A servo that moves an elevator lies flat inside a wing and needs a mount there. With the spar's centre at mid-panel as datum, the spar's rear face is at 6 mm and a rear strip begins at 61; between them the skins' inside height falls from 12.2 to 6.4 mm, and foam leaves a bay 68 mm wide. The servo, 20 mm spanwise, 22 fore and aft and 8 high, lies on the lower side from 3 to 23 mm inboard, with its axis at 32.4 mm and 4 mm behind its front; its 10 mm arm swings through the underside at mid-bay and pulls with up to 50 N. The servo is bedded in silicone, which holds it and peels off. Its lead leaves its front 18 mm inboard and must reach an 8 × 7 mm cable way behind the spar. A lid below takes 2.2 mm tapping screws 27 mm either side, at 41.4 mm. Make 20 a year.

The mount must fill a curved wing section and hold a box inside it, at 20 a year. Powder-printed PA12 does this in one piece without a tool.

The outside follows the skins with 0.1 mm for glue, so the block also joins the skins, the spar and the rear strip across the bay. The pocket has 0.15 mm of play round the servo, which the silicone fills, and opens downward, so the servo can be changed from below.

The wing thins toward the rear. Over the servo's rear half the roof would taper from 1.8 mm to almost nothing, so I leave the pocket open there and let the skin close it.

A slot 7 mm wide gives the arm room. The cable way runs on along the spar's rear face, and a wider recess brings the lead to it from the servo. Pilot holes of 1.7 mm, 7 mm deep, take the lid's screws in the solid ends, about 3 mm clear of the pocket.

CAD program (build123d, mm):

```python
"""Front port servo frame."""

import math
from collections import namedtuple
from build123d import *

BOND = 0.1  # glue line
SLIP = 0.15  # play of a spigot, tab or pocket, a side
Wing = namedtuple("Wing", "chord y z incidence root tip pin inner")  # only the chord shapes this part; the rest places the wing on the aircraft
FRONT = Wing(chord=125, y=246, z=-62, incidence=3, root=150, tip=1250, pin=45, inner=87)
SKIN = 0.75
SPAR = 12
NOSE_BENDS, CROWN_ANGLE, LAND = [(50, 14), (2, 121), (13, 25)], 20, 1  # inside radius and angle; a flat between two bends
BACK_ANGLE, EDGE_T = 11.5, 1.2
FALSE_SPAR = 5
CHANNEL = (8, 7)  # cable way behind the spar
FLAP_CHORD = 28
FLAP_GAP = 0.6
SERVO_SIZE, SERVO_AXIS, SERVO_NECK = (20, 22, 8), 4, 3  # 8 mm wing servo
ARM = 10
HORN = 15
LINK = 34
BAY_L = 68
LID_SCREW = (27, 9)
TAPPING_PILOT = 1.7


def sin(a):
    return math.sin(math.radians(a))


def cos(a):
    return math.cos(math.radians(a))


def tan(a):
    return math.tan(math.radians(a))


SIDES = (1, -1)


def walk(point, heading, steps, offset=0):
    """Flats (length) and right-hand bends (radius, angle) from a point: the points of each line or arc, offset to the left."""
    here, runs = Vector(*point) + Vector(-sin(heading), cos(heading)) * offset, []
    for step in steps:
        if isinstance(step, tuple):
            radius, angle = step[0] + offset, step[1]
            centre = here + Vector(sin(heading), -cos(heading)) * radius
            runs.append([here, *(centre + Vector(-sin(heading - a), cos(heading - a)) * radius for a in (angle / 2, angle))])
            heading -= angle
        else:
            runs.append([here, here + Vector(cos(heading), sin(heading)) * step])
        here = runs[-1][-1]
    return runs


CORE_H = SPAR + 2 * BOND
UNDER_Z = -CORE_H / 2 - SKIN
NOSE_STEPS = [step for bend in NOSE_BENDS for step in (bend, LAND)]
CROWN_R = (CORE_H - walk((0, 0), 180, NOSE_STEPS)[-1][-1].Y) / (1 - cos(CROWN_ANGLE))
NOSE_RUNS = walk((0, 0), 180, [*NOSE_STEPS, (CROWN_R, CROWN_ANGLE)])
UNDER_START = -SPAR / 2 - NOSE_RUNS[-1][-1].X
LEAD_Y = UNDER_START + NOSE_RUNS[2][0].X - NOSE_BENDS[1][0] * (1 - sin(NOSE_BENDS[0][1])) - SKIN
FLAP_T = EDGE_T + FLAP_CHORD * tan(BACK_ANGLE)
HINGE_Z = UNDER_Z + FLAP_T
SERVO_Z = -SPAR / 2 + SERVO_SIZE[2] / 2
LINK_DROP = (SERVO_Z - ARM) - (HINGE_Z - HORN)
LINK_RUN = math.sqrt(LINK**2 - LINK_DROP**2)


def edge_y(wing):
    return LEAD_Y + wing.chord


def hinge_y(wing):
    return edge_y(wing) - FLAP_CHORD


def servo_y(wing):
    return hinge_y(wing) + FLAP_GAP / 2 - LINK_RUN


def skin_steps(wing, end, offset=0):
    """The inside of the skin, from y = end on the underside round the nose and back to y = end."""
    run = edge_y(wing) - SPAR / 2
    back_r = (run * tan(BACK_ANGLE) - (-2 * UNDER_Z - EDGE_T)) / (1 / cos(BACK_ANGLE) - 1) - SKIN
    last = (end - SPAR / 2 - (back_r + offset) * sin(BACK_ANGLE)) / cos(BACK_ANGLE)
    return [end - UNDER_START, *NOSE_STEPS, (CROWN_R, CROWN_ANGLE), SPAR, (back_r, BACK_ANGLE), last]


def block(x, y, z, mode=Mode.ADD):
    """A box between the given limits, in the part that is being built."""
    add(Solid.make_box(abs(x[1] - x[0]), abs(y[1] - y[0]), abs(z[1] - z[0]), Plane(origin=(min(x), min(y), min(z)))), mode=mode)


def peg(place, d, z, mode=Mode.ADD):
    """A cylinder between two heights along a place's z, in the part that is being built."""
    add(place * Solid.make_cylinder(d / 2, abs(z[1] - z[0]), Plane(origin=(0, 0, min(z)))), mode=mode)


def bore(place, d, z):
    peg(place, d, z, Mode.SUBTRACT)


def chain(runs):
    return [Edge.make_three_point_arc(*run) if len(run) == 3 else Edge.make_line(*run) for run in runs]


def wing_section(wing, offset, y0=-60, y1=None):
    """The wing's section, offset outward from the inside of the skin, between two chord stations."""
    end = edge_y(wing) if offset > 0 else hinge_y(wing)
    runs = walk((end, -CORE_H / 2), 180, skin_steps(wing, end, offset), offset)
    with BuildSketch() as section:
        add(Face(Wire(chain([*runs, [runs[-1][-1], runs[0][0]]]))))
        with Locations((y0, 0)):
            Rectangle((end + 1 if y1 is None else y1) - y0, 40, align=(Align.MIN, Align.CENTER), mode=Mode.INTERSECT)
    return section.sketch


def spanwise(section, length):
    with BuildPart() as part:
        with BuildSketch(Plane.YZ):
            add(section)
        extrude(amount=length / 2, both=True)
    return part.part


def aft_core_section(wing):
    with BuildSketch() as section:
        add(wing_section(wing, -BOND, SPAR / 2 + BOND, hinge_y(wing) - FALSE_SPAR - BOND))
        with Locations((SPAR / 2, -SPAR / 2)):
            Rectangle(2 * CHANNEL[0], 2 * CHANNEL[1], mode=Mode.SUBTRACT)
    return section.sketch


wing = FRONT
side = 1

y, (length, width, thick) = servo_y(wing), SERVO_SIZE
front, floor = y - SERVO_AXIS - SLIP, -SPAR / 2
with BuildPart() as frame:
    add(spanwise(aft_core_section(wing), BAY_L))
    pocket = (-SERVO_NECK - length - SLIP, -SERVO_NECK + SLIP)
    block(pocket, (front, front + width + 2 * SLIP), (floor - 1, floor + thick + 0.05), Mode.SUBTRACT)
    block(pocket, (y + 7, front + width + 2 * SLIP), (floor, SPAR), Mode.SUBTRACT)
    block((-SERVO_NECK, 4), (y - 7, y + 7), (floor - 1, floor + thick), Mode.SUBTRACT)
    if front > SPAR / 2 + CHANNEL[0]:  # way for the servo's lead
        block((-BAY_L / 2 + 3, -15), (SPAR / 2 + 1, front - 3), (floor - 1, floor + CHANNEL[1]), Mode.SUBTRACT)
        block((-21, -15), (front - 4, front + 1), (floor - 1, floor + CHANNEL[1]), Mode.SUBTRACT)
    for end in SIDES:
        bore(Pos(end * LID_SCREW[0], y + LID_SCREW[1], floor), TAPPING_PILOT, (-1, 7))
    if side < 0:
        mirror(about=Plane.YZ, mode=Mode.REPLACE)

result = frame.part
```
